Where the robot's cables come up out of the hollow waist, they need holding twice: once right over the hole, and once where they start their arch into the shoulder.

Take the waist axis and the top of the frame's pad as datum, x forward, y left, in mm. The pad has two M8 threads at (132, 22) and (204, 22). Both cable clamps sit with their rings on y = 0 and their stems pointing left. The stems end at y = 50 in M8 threads, one at x = 0 and 30 up, the other at x = 170 and 135 up. A steel tube, 120 across, stands 5 above the pad round the waist axis. The arm's hub turns overhead, so stay under 160.

Allow 100 N at each clamp, in any direction. It is one per robot, 300 a year.

Both clamp stems end in the same upright plane, and the feet lie flat on the pad. That makes an angle: one sheet, cut by laser and bent once. I take 6 mm mild steel, painted.

The foot is 104 long and holds the two M8 screws. The upright's inner face stands at y = 50, where the stems end. It narrows upward to the high clamp and ends at 148. For the waist clamp it sends an arm back to x = −16. The arm's lower edge is 19 above the pad and passes over the tube's end with 14 to spare.

The arm is the weak place. 100 N across the sheet at x = 0, with a lever of 110, meets a section 40 high: 11,000 / (40 × 6² / 6) = 46 MPa, fine for S235.

All four holes are 9 mm, which leaves the clamps a little room to settle before they are tightened.

The model, in build123d:

```python
"""Harness bracket. An angle on the frame that holds one clamp over the waist and one under the shoulder. It is built where it stands: x and y from the waist axis, z from the floor, with the top of the frame's pad at z = 425."""

from math import acos, radians, sin, tan
from typing import NamedTuple
from build123d import *

UP = (0, 0, 1)
DOWN = (0, 0, -1)
LEFT = (0, 1, 0)
FRONT = (1, 0, 0)
PITCH = {3: 0.5, 4: 0.7, 5: 0.8, 6: 1, 8: 1.25, 10: 1.5, 12: 1.75, 16: 2}  # ISO 261 coarse
COUNTERSINK = 22.4  # ISO 10642 M10


class Holes(NamedTuple):
    """Like holes: their mouths, the way out of the metal, and a counterbore (diameter, depth).
    kind: drill (through), blind, countersink, tap (blind), tap through, ream (blind), ream through, seat (H7, with a lead-in), bore or lead-in."""
    at: list
    out: tuple
    d: float
    depth: float
    kind: str = "drill"
    sink: tuple = (0, 0)
    fine: float = 0

    @property
    def pitch(self):
        return self.fine or PITCH[self.d]

    @property
    def pilot(self):
        """Diameter and full depth of the drill that goes first."""
        if self.kind.startswith("tap"):
            return round(self.d - self.pitch, 1), self.depth + 3 * self.pitch * (self.kind == "tap")
        if self.kind.startswith("ream"):
            return self.d - 0.2, self.depth + 2 * (self.kind == "ream")
        return self.d, self.depth


def level(points, z):
    return [(x, y, z) for x, y in points]


def beside(points, y):
    return [(x, y, z) for x, z in points]


CLAMP_REACH = 50
FRAME_PAD = 425
BRACKET_FEET = [(132, 22), (204, 22)]
WAIST_CLAMP_AT = (0, 455)
FRAME_CLAMP_AT = (170, 560)
BRACKET_T = 6
BRACKET_UPRIGHT = [(220, FRAME_PAD + 2 * BRACKET_T), (220, 470, 20), (184, 573, 10), (156, 573, 10), (110, 484, 20), (-16, 472, 8), (-16, 444, 8), (116, 444, 4),
                   (116, FRAME_PAD + 2 * BRACKET_T)]


def on(at, out=UP, x=None):
    """The place with its origin at at and its z along out."""
    return Location(Plane(at, x_dir=x or (LEFT if out[0] else FRONT), z_dir=out))


def side(y=0):
    """The side view's plane at y: sketches on it are in (x, z)."""
    return Plane.XZ.offset(-y)


def outline(points, plane=Plane.XY):
    """A closed sketch through corners (u, v) or (u, v, radius)."""
    if sum(a[0] * b[1] - a[1] * b[0] for a, b in zip(points, points[1:] + points[:1])) < 0:
        points = points[::-1]
    corners, stops = [Vector(*p[:2]) for p in points], []
    for before, corner, after, (_, _, *radius) in zip(corners[-1:] + corners, corners, corners[1:] + corners[:1], points):
        if radius and radius[0]:
            a, b, r = (before - corner).normalized(), (after - corner).normalized(), radius[0]
            half = acos(a.dot(b)) / 2
            stops.append([corner + a * (r / tan(half)), corner + (a + b).normalized() * (r / sin(half) - r), corner + b * (r / tan(half))])
        else:
            stops.append([corner])
    with BuildSketch(plane) as sketch:
        with BuildLine():
            for here, there in zip(stops, stops[1:] + stops[:1]):
                if len(here) == 3:
                    ThreePointArc(*here)
                Line(here[-1], there[0])
        make_face()
    return sketch.sketch


def revolved(profile):
    """A body of revolution about z from its half section (r, z)."""
    with BuildPart() as part:
        revolve(outline(profile, Plane.XZ), Axis.Z)
    return part.part


def hole_profile(h):
    r, (pilot, deep), (sink, sunk) = h.d / 2, h.pilot, h.sink
    mouth = [(sink / 2, 1), (sink / 2, -sunk), (r, -sunk)] if sink else [(r, 0)]
    if h.kind in ("seat", "lead-in"):
        mouth = [(r + 0.8, 0), (r, -0.8)]
    if h.kind == "countersink":
        mouth = [(COUNTERSINK / 2, 0), (r, r - COUNTERSINK / 2)]
    end = [(pilot / 2, -h.depth), (pilot / 2, -deep), (0, -deep - pilot / 2 / tan(radians(70)))] if h.kind in ("tap", "ream") else [(0, -h.depth)]
    if h.kind == "blind":
        end = [(0, -h.depth - r / tan(radians(70)))]
    return [(0, mouth[0][1]), *mouth, (r, -h.depth), *end]


def drill(*sets):
    """Cuts holes into the piece that is being built."""
    for holes in sets:
        tool = revolved(hole_profile(holes))
        with Locations(*[on(at, holes.out) for at in holes.at]):
            add(tool, mode=Mode.SUBTRACT)


def strip(points, t, plane):
    """The edge of a bent sheet: points run along its outer face with the metal on their left; the inner radius is t."""
    ways = [(Vector(b) - Vector(a)).normalized() for a, b in zip(points, points[1:])]
    normals = [Vector(-w.Y, w.X) for w in ways]
    inner = [Vector(p) + (a + b) * (t / (1 + a.dot(b))) for p, a, b in zip(points, normals[:1] + normals, normals + normals[-1:])]
    bent = [0] + [1] * (len(points) - 2) + [0]
    return outline([(*p, 2 * t * k) for p, k in zip(points, bent)] + [(p.X, p.Y, t * k) for p, k in zip(inner, bent)][::-1], plane)


BRACKET_BACK = CLAMP_REACH + BRACKET_T
BRACKET_PATH = [(4, FRAME_PAD), (BRACKET_BACK, FRAME_PAD), (BRACKET_BACK, FRAME_PAD + 2 * BRACKET_T + 2)]
BRACKET_HOLES = [Holes(level(BRACKET_FEET, FRAME_PAD), DOWN, 9, BRACKET_T), Holes(beside([WAIST_CLAMP_AT, FRAME_CLAMP_AT], BRACKET_BACK), LEFT, 9, BRACKET_T)]

x0, x1 = BRACKET_UPRIGHT[-1][0], BRACKET_UPRIGHT[0][0]
with BuildPart() as part:
    extrude(strip(BRACKET_PATH, BRACKET_T, Plane.YZ.offset(x0)), x1 - x0)
    extrude(outline(BRACKET_UPRIGHT, side(BRACKET_BACK)), BRACKET_T)
    drill(*BRACKET_HOLES)

result = part.part
```
